Design the worm wheel of a camera mount's pan joint, 1,000 a year. It meshes with a steel single-start, right-hand worm of module 0.5 and 6 mm pitch diameter at 13 mm centres, and runs in grease. The wheel sits free on an 8 mm spindle and must slip near 0.45 N m, at a friction of 0.1, when somebody forces the mount round. Taking heights from the worm's axis, it stands on a ball bearing at -3.2 mm, whose inner ring is 10 mm inside and 12.9 mm outside and whose outer ring turns; a friction washer of 8.2 × 16 × 0.5 mm presses down on it at -0.57 mm with 380 N, under a plate and spring that are also 16 mm across.

A 13 mm centre distance less the worm's 3 mm leaves a 20 mm pitch circle, so 40 teeth. Phosphor bronze runs well on a steel worm. The blank is turned in two chuckings and hobbed at the worm's 4.8 degree lead angle; the rim is straight, 4 mm wide and has no throat.

The clutch lies inside the wheel to save height. Its hollow is 16.4 mm across, which leaves 1.2 mm of bronze under the tooth roots and a web 1.9 mm thick. At slip the teeth carry 0.45 N m / 10 mm = 45 N.

The hub is 12.6 mm across, so it touches only the inner ring, and it holds the rim 0.7 mm clear of the turning one. Slip happens at washer and hub face together: 380 × 0.1 × (6.05 + 5.65 mm) = 0.44 N m. The bore has 0.04 mm of play on the spindle.

The part in CadQuery (millimetres):

```python
"""Pan wheel. It is free on the spindle and is held by friction. The clutch lies in its hollow."""

import math
import cadquery as cq

MODULE, BACKLASH = 0.5, 0.05
PAN_TEETH = 40
WHEEL_W = 4
WORM_D = 6
LEAD = math.pi * MODULE
LEAD_ANGLE = math.degrees(math.atan(MODULE / WORM_D))  # under 5 degrees: it locks itself
BEARING_W = 5
PAN_BEARING_Z = (-25, -15)
PAN_SHOULDER = PAN_BEARING_Z[1] + BEARING_W
PAN_WORM_Z = -6.8
PAN_WHEEL_TOP = 1.5
LINING_T = 0.5
PAN_NUT_D = 8
PAN_NUT_Z = -4.3
PAN_CLUTCH_D = 16
PAN_PLATE_T = 1.21
PAN_DISC_H = 0.75
INDEX_T = 0.61
PAN_CLUTCH_Z = PAN_NUT_Z - INDEX_T - PAN_DISC_H - PAN_PLATE_T - LINING_T
COLLAR_D = 12.6


def gear_outline(teeth, z=0.0, turn=0.0):
    """Involute teeth of 20 degrees, with a tooth on +x before it is turned."""
    pitch = MODULE * teeth / 2
    base, root, tip = pitch * math.cos(math.radians(20)), pitch - 1.25 * MODULE, pitch + MODULE

    def half(r):
        roll = math.acos(min(base / r, 1))
        return (LEAD / 2 - BACKLASH) / (2 * pitch) + math.tan(math.radians(20)) - math.radians(20) - math.tan(roll) + roll

    def at(r, angle):
        return cq.Vector(r * math.cos(angle), r * math.sin(angle), z)

    edges, step, middle = [], 2 * math.pi / teeth, (root + tip) / 2
    for k in range(teeth):
        a = k * step + turn
        edges += [
            cq.Edge.makeThreePointArc(*[at(r, a - half(r)) for r in (root, middle, tip)]),
            cq.Edge.makeThreePointArc(at(tip, a - half(tip)), at(tip, a), at(tip, a + half(tip))),
            cq.Edge.makeThreePointArc(*[at(r, a + half(r)) for r in (tip, middle, root)]),
            cq.Edge.makeThreePointArc(at(root, a + half(root)), at(root, a + step / 2), at(root, a + step - half(root))),
        ]
    return cq.Wire.assembleEdges(edges)


def worm_wheel_rim(teeth, top):
    """Right-hand helical teeth at the worm's lead angle, with a gap on -x at z = 0. A straight hob cuts them, and they bed in to the worm; no throat"""
    twist = math.tan(math.radians(LEAD_ANGLE)) / (MODULE * teeth / 2)
    return cq.Solid.makeLoft([gear_outline(teeth, z, math.pi / teeth + z * twist) for z in (top - WHEEL_W, top)], True)


WHEEL_PLAY, HOLLOW_PLAY, WHEEL_EDGE = 0.04, 0.4, 0.3
PAN_WHEEL_HUB, PAN_WHEEL_FLOOR = PAN_SHOULDER - PAN_WORM_Z, PAN_CLUTCH_Z - PAN_WORM_Z

collar = cq.Workplane("XY").circle(COLLAR_D / 2).extrude(PAN_WHEEL_HUB)
hollow = (
    cq.Workplane("XY", origin=(0, 0, PAN_WHEEL_FLOOR))
    .circle((PAN_CLUTCH_D + HOLLOW_PLAY) / 2)
    .extrude(WHEEL_W)
)

wheel = (
    cq.Workplane(obj=worm_wheel_rim(PAN_TEETH, PAN_WHEEL_TOP))
    .union(collar)
    .cut(hollow)
    .faces("<Z")
    .workplane()
    .hole(PAN_NUT_D + WHEEL_PLAY)
    .faces("<Z")
    .edges(cq.selectors.RadiusNthSelector(0))
    .chamfer(WHEEL_EDGE - WHEEL_PLAY / 2)
)

result = wheel
```
